- Job: join a stranded copper cable to an M8 stud. The cable is laid into an open barrel and crimped; a closed ring goes over the stud.
- Datum: the stud's axis, where it meets a flat terminal bar. The cable leaves at right angles to the stud.
- Washer: 16 mm across, on the face away from the bar. Allow 0.5 mm of sideways play. The nut pulls up to 9.4 kN.
- Bar: may run under the whole lug, or end 13 mm from the datum toward the cable; in that case a sleeve covers the barrel and must clear the edge.
- Cable: 6 to 16 mm², bundle up to 5.8 mm across, stripped 12 mm.
- Crimper: open jaws pass 13.5 mm wide, 10 mm high.
- Loads: 80 A continuous; 900 A for one second; 450 N cable pull without parting.
- Limits: 36 mm overall, 6 g.
- Dry enclosures; no tarnish in a year's storage.
- 1,000,000 a year, from dies that make one piece a stroke.

The fault current sets the metal: 900 A for a second needs about 6.3 mm² of copper. Half-hard ETP strip, 1.3 mm thick, gives 7.5 mm² beside an 8.6 mm hole in a 14.5 mm palm, and does not yield under the nut.

A progressive die stamps and folds it in one piece. The barrel's girth is a constant 23.5 mm, so blanks part tip to tip without scrap and the crimp closes evenly. Inside, 21.5 mm of metal wraps an 18.2 mm bundle, yet the wings stand only 9.0 mm high.

The neck uncurls over 4.5 mm and is flat 9.45 mm from the stud's axis, clear of the washer. The wings start at 14.95 mm, beyond the bar's edge. The back is one plane, so the lug also lies flat on a wide bar.

That plane puts the cable 2.9 mm off the palm's middle, so the neck bends into line under 450 N. Tumbling removes the burr from the contact face; passivation slows tarnish.

The part in CadQuery (millimetres):

```python
"""Lug. Contact face on z = 0, cable end at y = 0, wings toward +z."""

from math import cos, degrees, pi, radians, sin, tan
import cadquery as cq

THICKNESS = 1.3
LENGTH = 32.4
PALM_D = 14.5
HOLE_D = 8.6  # clears an M8 stud (ISO 261)
FLANK_ANGLE = 10  # taper of the palm, each side
BARREL_LENGTH = 10.2
BARREL_WIDTH = 9.7  # inside; takes stranded conductors of 6 to 16 mm2 (IEC 60228)
BARREL_GIRTH = 23.5  # tip to tip along the metal; the same from end to end, so that the crimp closes evenly
FLOOR_WIDTH = 1  # flat between the two bends, at the cable end
FLOOR_ANGLE = 4  # the flat widens in a V toward the palm, each side
NECK_LENGTH = 4.5  # ends clear of an M8 washer (ISO 7089, 16 across)
NECK_STEPS = 8
NOTCH_R = 1  # between neck and wing
TIP_R = 0.7  # corners of the wings
EDGE_R = 0.4  # roll-over of the cut edges on the wing side, as tumbled
DENT_D = 2.5  # half-round print of the shedder pin, in the floor at the cable end
DENT_DEPTH = 0.1
HOLE_Y = LENGTH - PALM_D / 2
FLANK_Y = HOLE_Y - PALM_D / 2 * sin(radians(FLANK_ANGLE))  # the flanks meet the round end
WING_X = (BARREL_WIDTH + THICKNESS) / 2  # middle of a wing
WAIST_Y = BARREL_LENGTH + NOTCH_R
PALM_Y = WAIST_Y + NECK_LENGTH
NECK_STATIONS = [WAIST_Y + NECK_LENGTH * i / NECK_STEPS for i in range(NECK_STEPS + 1)]


def half_floor(y):
    """Half the width of the flat floor."""
    return FLOOR_WIDTH / 2 + y * tan(radians(FLOOR_ANGLE))


def half_width(y):
    """Half the width of palm and neck, along the metal; the taper eases off toward the waist."""
    ease = max(PALM_Y - y, 0) ** 3 / (3 * NECK_LENGTH**2)
    return PALM_D / 2 / cos(radians(FLANK_ANGLE)) - (HOLE_Y - y - ease) * tan(radians(FLANK_ANGLE))


def bend_radius(y):
    """Radius beside the floor, at mid thickness; through the neck it opens out until the metal is flat."""
    opening = max(y - WAIST_Y, 0) / NECK_LENGTH
    return (WING_X - half_floor(y)) / cos(opening * pi / 2) ** 2


def curl(y):
    """Degrees by which the neck's edge is turned up."""
    return degrees((half_width(y) - half_floor(y)) / bend_radius(y))


def wing_height(y):
    """From the contact face to the wing's tip: the bend, and the girth that is left above it."""
    wall = BARREL_GIRTH / 2 - half_floor(y) - bend_radius(y) * pi / 2
    return THICKNESS / 2 + bend_radius(y) + wall


def bend_point(y, angle, depth):
    """Point (x, z) of the bend, at an angle from the floor and a depth from the outside of the metal."""
    centre_z = bend_radius(y) + THICKNESS / 2
    radius = centre_z - depth
    return (half_floor(y) + radius * sin(radians(angle)), centre_z - radius * cos(radians(angle)))


# Wing
wing_sections = [
    cq.Workplane("XZ", origin=(0, y, 0))
    .moveTo(half_floor(y), 0)
    .threePointArc(bend_point(y, 45, 0), bend_point(y, 90, 0))
    .lineTo(WING_X + THICKNESS / 2, wing_height(y))
    .lineTo(WING_X - THICKNESS / 2, wing_height(y))
    .lineTo(*bend_point(y, 90, THICKNESS))
    .threePointArc(bend_point(y, 45, THICKNESS), bend_point(y, 0, THICKNESS))
    .close()
    .val()
    for y in (0, WAIST_Y)
]
wing = cq.Workplane(obj=cq.Solid.makeLoft(wing_sections, True))

# Shoulder and notch, cut square to the metal at the waist
bend_centre = (half_floor(WAIST_Y), BARREL_LENGTH, bend_radius(WAIST_Y) + THICKNESS / 2)
notch = (
    cq.Workplane("XY", origin=(0, 0, -BARREL_WIDTH))
    .rect(BARREL_WIDTH, NECK_LENGTH, centered=False)
    .extrude(2 * BARREL_WIDTH)
    .edges("|Z")
    .fillet(NOTCH_R)
    .rotate((0, 0, 0), (0, 1, 0), -curl(WAIST_Y))
    .translate(bend_centre)
)
wing = wing.cut(notch).faces(">Z").edges("<Y or >Y").fillet(TIP_R)

# Side of the neck
neck_sections = []
for y in NECK_STATIONS:
    section = cq.Workplane("XZ", origin=(0, y, 0)).moveTo(half_floor(y), 0)
    if y < PALM_Y:
        section = (
            section.threePointArc(bend_point(y, curl(y) / 2, 0), bend_point(y, curl(y), 0))
            .lineTo(*bend_point(y, curl(y), THICKNESS))
            .threePointArc(bend_point(y, curl(y) / 2, THICKNESS), bend_point(y, 0, THICKNESS))
        )
    else:
        section = (
            section.lineTo(half_width(y), 0)
            .lineTo(half_width(y), THICKNESS)
            .lineTo(half_floor(y), THICKNESS)
        )
    neck_sections.append(section.close().val())
neck = cq.Workplane(obj=cq.Solid.makeLoft(neck_sections))
lug = wing.union(neck).mirror("YZ", union=True)

# Palm with its stud hole, and the floor; their backs lie in one plane
side = [(half_floor(y), y) for y in (0, PALM_Y)] + [(half_width(y), y) for y in (PALM_Y, FLANK_Y)]
palm = (
    cq.Workplane("XY")
    .polyline(side)
    .threePointArc((0, LENGTH), (-half_width(FLANK_Y), FLANK_Y))
    .polyline([(-x, y) for x, y in reversed(side[:-1])], includeCurrent=True)
    .close()
    .moveTo(0, HOLE_Y)
    .circle(HOLE_D / 2)
    .extrude(THICKNESS)
)
lug = lug.union(palm)

# Rounded edges: round the hole, and from the palm's end on round the whole rim
palm_top = cq.selectors.BoxSelector(
    (-PALM_D, PALM_Y, THICKNESS / 2), (PALM_D, LENGTH + 1, THICKNESS * 2)
)
lug = lug.edges("%CIRCLE").edges(palm_top).fillet(EDGE_R)

# Print of the shedder pin
dent = (
    cq.Workplane("XY", origin=(0, 0, THICKNESS - DENT_DEPTH))
    .circle(DENT_D / 2)
    .extrude(THICKNESS)
)
result = lug.cut(dent)
```
